A warehouse robot needs a cover round the lower part of each end, above the scanner slot; 600 a year. Measure x from the centre line (right positive, seen from outside), y from the robot's centre toward this end, z from the floor.

- Frame edges to join: uprights at x ±161 to ±165, ending at y 670; corner shelves at z 99 to 101, with edges at x ±310 and y 670 and an 88 mm corner radius.
- The shell's inside is at x ±313.5 and y 673.5 from z 160 up. Its nose rests on this part at z 178.
- Side skirts end at y 573.5.
- A control panel needs the opening x ±161 free up to z 159.
- A scanner's display, lamps and port must be seen and reached, x 206 to 258, z 111 to 139.
- A 22 mm panel socket sits at x −197, z 126.
- Indoor use, knocks from feet.

The frame's shelves already give the shape, so the band follows them: one strip of 2 mm DC01, 79 mm high, with two corners rolled to 90 mm outside radius. Its outside lies at x ±312 and y 672, which leaves 1.5 mm to the shell. A strip can be laser-cut flat with most openings in it and then rolled, so it needs no press tool.

The panel opening is cut up from the lower edge. A 19 mm bridge stays above it, keeps the band in one piece and carries the shell's nose at z 178. The scanner window starts on the flat at x 198 and runs round the corner, z 109 to 142, so one opening shows display, lamps and port. The socket gets a 22.3 mm hole. Both arms stop at y 574, half a millimetre from the skirts. Low-carbon sheet rolls easily and welds to the uprights and shelves, so no screws show.

The part in FreeCAD (millimetres):

```python
"""End band, in its place on the robot: x and z as in the brief, but this end lies toward -y, so the brief's y 672 is -672 here."""

import math

import FreeCAD as App
import Part
from FreeCAD import Vector

HALF_LENGTH, HALF_WIDTH, CORNER_R = 675, 315, 93
CORNER_X, CORNER_Y = HALF_WIDTH - CORNER_R, HALF_LENGTH - CORNER_R
COVER_T, COVER_X = 2, 312
COVER_R = COVER_X - CORNER_X
SKIRT_END_Y = 573.5
SEAM = 0.5
SLOT_TOP, BAND_TOP = 99, 178
NICHE_HALF = 161
NICHE_TOP = 159
NICHE_R = 8
BUTTON_HOLE = 22.3
SOCKET_X, BAND_FITTING_Z = -197, 126
VIEW_X, VIEW_ANGLE, VIEW_Z, VIEW_R = 198, 26, (109, 142), 6  # the band's window on the scanner's face

# Cutters start outside the band's face and end behind its sheet
CUT_Y = -(CORNER_Y + COVER_R) - COVER_T
CUT_DEPTH = 3 * COVER_T


def wrap_edges(r, z, end_y):
    """One face of the band's section, round the end at -y, with corners of radius r."""
    x, y = CORNER_X + r, CORNER_Y + r
    d = r * math.sqrt(0.5)
    return [
        Part.makeLine(Vector(-x, -end_y, z), Vector(-x, -CORNER_Y, z)),
        Part.Arc(Vector(-x, -CORNER_Y, z), Vector(-CORNER_X - d, -CORNER_Y - d, z), Vector(-CORNER_X, -y, z)).toShape(),
        Part.makeLine(Vector(-CORNER_X, -y, z), Vector(CORNER_X, -y, z)),
        Part.Arc(Vector(CORNER_X, -y, z), Vector(CORNER_X + d, -CORNER_Y - d, z), Vector(x, -CORNER_Y, z)).toShape(),
        Part.makeLine(Vector(x, -CORNER_Y, z), Vector(x, -end_y, z)),
    ]


def wrap(z, t, end_y):
    """Section of a band round the end at -y."""
    outer_x, inner_x = COVER_X, COVER_X - t
    right = Part.makeLine(Vector(outer_x, -end_y, z), Vector(inner_x, -end_y, z))
    left = Part.makeLine(Vector(-inner_x, -end_y, z), Vector(-outer_x, -end_y, z))
    inner = wrap_edges(COVER_R - t, z, end_y)[::-1]
    return Part.Face(Part.Wire([*wrap_edges(COVER_R, z, end_y), right, *inner, left]))


def opening(x0, x1, z0, z1, corners, r):
    """A cutter through the band's face, rounded at the given (x, z) corners."""
    box = Part.makeBox(x1 - x0, CUT_DEPTH, z1 - z0, Vector(x0, CUT_Y, z0))
    edges = [
        e for e in box.Edges
        if any(abs(e.CenterOfMass.x - x) < 1e-3 and abs(e.CenterOfMass.z - z) < 1e-3 for x, z in corners)
    ]
    return box.makeFillet(r, edges)


def make_end_band():
    band = wrap(SLOT_TOP, COVER_T, SKIRT_END_Y + SEAM).extrude(Vector(0, 0, BAND_TOP - SLOT_TOP))

    niche = opening(-NICHE_HALF, NICHE_HALF, 0, NICHE_TOP, [(-NICHE_HALF, NICHE_TOP), (NICHE_HALF, NICHE_TOP)], NICHE_R)
    band = band.cut(niche)

    socket = Part.makeCylinder(BUTTON_HOLE / 2, CUT_DEPTH, Vector(SOCKET_X, CUT_Y, BAND_FITTING_Z), Vector(0, 1, 0))
    band = band.cut(socket)

    # The window runs from the flat face into the rolled corner
    low, high = VIEW_Z
    band = band.cut(opening(VIEW_X, CORNER_X, low, high, [(VIEW_X, low), (VIEW_X, high)], VIEW_R))

    corner, up = Vector(CORNER_X, -CORNER_Y, low), Vector(0, 0, 1)
    sector = Part.makeCylinder(2 * COVER_R, high - low, corner, up, VIEW_ANGLE)
    sector.rotate(corner, up, -90)
    band = band.cut(sector)

    end_x = CORNER_X + VIEW_R + 1
    view_end = opening(CORNER_X - 1, end_x, low, high, [(end_x, low), (end_x, high)], VIEW_R)
    view_end.rotate(corner, up, VIEW_ANGLE)
    return band.cut(view_end).removeSplitter()


result = make_end_band()
Part.show(result)
```
